A sealed outdoor cabinet of about 16 kg needs its back and both sides, 2,000 a year, to hang on four M8 bolts and stand rain from -40 to +50 °C. From the middle of the back's outer face (x right, y up, z forward), the bolts are at x ±112, y ±164; end panels 300 mm wide and 1.21 mm thick close it with outer faces at y ±200, their front flanges mitred at 45° and their sealing lips rising from z 189 to 205 with outer faces at y ±177; the door's foam needs the same lip along the sides, outer faces at x ±127. Hinge feet 44 mm tall stand on the front at y ±135, between x 130 and 142.5 on either hand, and load it with up to 520 N each, a latch cam pulls from behind the front out to x -140, and an M12 vent enters the left side at y 170, z 120.

The sides must carry the sealing lip without a joint along it, so back, sides, front flanges and lips are one sheet. I use DC01 steel, 1.21 mm like the end panels, so the edges melt evenly when welded. It is laser cut, then lips, flanges and sides are bent on the brake with one 1.5 mm inside radius, and powder coated after welding.

The shell is 397.6 mm long, so both end panels lie over its ends within 400 mm. The flanges are 23 mm wide, which leaves room for hinge feet outside the lip and a landing for the cam. Their ends are cut at 45° to meet the panels' mitres, and the lips stop at y ±177, flush with the end lips.

Each hinge foot gets two 4.8 mm holes, 28 mm apart, for plug welds from inside. Both flanges have them, so one shell serves either hand. The four spare holes lie outside the sealing lip and would let rain in, so a steel blanking plate, 9 x 44 mm, is welded over each pair, with plug welds from inside and a seam all round, before the shell is coated. The bolt holes are 8.5 mm and the vent hole 12.4 mm, which leaves room for the coat.

The part in CadQuery (millimetres):

```python
"""Shell."""

import math

import cadquery as cq

WIDTH, DEPTH = 300, 189
HEIGHT = 400
SHEET = 1.21  # like the end panels
BEND = 1.5
ROUND = SHEET + BEND
FLANGE = 23
LIP = 16
WALL_HOLE = 8.5
WALL_PITCH = (224, 328)
VENT_AT = (170, 120)
VENT_HOLE = 12.4
PIN_X = 142.5
HINGE_Y = 135
WELD_IN, WELD_PITCH, WELD_HOLE = 6, 28, 4.8  # holes in the flanges for plug welds
LIP_X = WIDTH / 2 - FLANGE

HINGE_HOLES = [
    (x, y + dy)
    for x in (WELD_IN - PIN_X, PIN_X - WELD_IN)
    for y in (-HINGE_Y, HINGE_Y)
    for dy in (-WELD_PITCH / 2, WELD_PITCH / 2)
]


def both_sides(half):
    return [(-u, v) for u, v in reversed(half)] + half


# the two faces of the sheet, in half section
OUTER = [(WIDTH / 2, 0), (WIDTH / 2, DEPTH), (LIP_X, DEPTH), (LIP_X, DEPTH + LIP)]
INNER = [
    (WIDTH / 2 - SHEET, SHEET),
    (WIDTH / 2 - SHEET, DEPTH - SHEET),
    (LIP_X - SHEET, DEPTH - SHEET),
    (LIP_X - SHEET, DEPTH + LIP),
]


def at_corners(corners):
    """A filter for the edges that run through these corners of the section, on both sides."""
    return lambda e: any(
        math.hypot(abs(e.Center().x) - x, e.Center().z - z) < 0.01 for x, z in corners
    )


shell = (
    cq.Workplane("XZ")
    .polyline(both_sides(OUTER) + both_sides(INNER)[::-1])
    .close()
    .extrude(HEIGHT / 2 - SHEET, both=True)
    .edges("|Y")
    .filter(at_corners(OUTER[:2] + [INNER[2]]))
    .fillet(ROUND)
    .edges("|Y")
    .filter(at_corners(INNER[:2] + [OUTER[2]]))
    .fillet(BEND)
)

# The part of the front flange that belongs to an end panel
mitre = (
    cq.Workplane("XY", origin=(0, -HEIGHT / 2, DEPTH - ROUND))
    .polyline(
        both_sides(
            [
                (WIDTH / 2, 0),
                (WIDTH / 2, ROUND),
                (WIDTH / 2 - ROUND, ROUND),
                (LIP_X + BEND, FLANGE - BEND),
                (LIP_X - SHEET, FLANGE - BEND),
                (LIP_X - SHEET, FLANGE + SHEET),
            ]
        )
    )
    .close()
    .extrude(ROUND + LIP)
)
shell = shell.cut(mitre).cut(mitre.mirror("XZ"))

# the lips end flush with those of the end panels
lip_ends = (
    cq.Workplane("XY", origin=(0, 0, DEPTH + BEND))
    .rarray(1, HEIGHT - FLANGE, 1, 2)
    .rect(WIDTH, FLANGE)
    .extrude(LIP)
)
shell = shell.cut(lip_ends)

shell = (
    shell.copyWorkplane(cq.Workplane("XY", origin=(0, 0, DEPTH)))
    .pushPoints(HINGE_HOLES)
    .hole(WELD_HOLE, SHEET)
    .copyWorkplane(cq.Workplane("XY", origin=(0, 0, SHEET)))
    .rarray(*WALL_PITCH, 2, 2)
    .hole(WALL_HOLE, SHEET)
    .copyWorkplane(cq.Workplane("YZ", origin=(SHEET - WIDTH / 2, 0, 0)))
    .pushPoints([VENT_AT])
    .hole(VENT_HOLE, SHEET)
)

result = shell
```
